- Where it works: in the swivel of a caster wheel, between two sealed ball bearings 6205 (25 x 52 x 15) on one 25 mm stem.
- What it does: holds the inner rings apart while a single M10 screw at the stem's end clamps both rings and this part against a shoulder.
- Gap between the bearings' facing sides: 20 mm.
- The inner rings' end faces reach from 25 to 33.6 mm in diameter. Beyond that are seals, which must not be touched.
- Clamping force: up to 30 kN.
- It turns with the stem, inside a closed housing.
- Quantity: 80 a year.

The screw's whole force passes through this ring, so its end faces must be square and its section large enough, and it must touch nothing but the inner rings.

I turn it from S235 tube and zinc plate it. The length is 20 mm, which fills the gap. The outside is 32 mm, 0.8 mm inside the edge of the inner ring all round, so it stays off the seals. The bore is 25.4 mm, so it slides over the 25 mm stem and leaves the centring to the bearings.

That leaves a 3.3 mm wall with 298 mm² of section. At 30 kN the stress is 101 MPa, less than half the yield of plain S235, so a stronger steel would bring nothing.

The part in OpenSCAD (millimetres):

```openscad
// Swivel spacer.

$fn = 96;

eps = 0.01;

BEARING = [25, 52, 15];  // 6205
BEARING_ZS = [342, 377];

module ring(inner, outer, low, high) {
    translate([0, 0, low])
        difference() {
            cylinder(r = outer, h = high - low);
            translate([0, 0, -eps])
                cylinder(r = inner, h = high - low + 2 * eps);
        }
}

ring(BEARING[0] / 2 + 0.2, 16, 0, BEARING_ZS[1] - BEARING_ZS[0] - BEARING[2]);
```
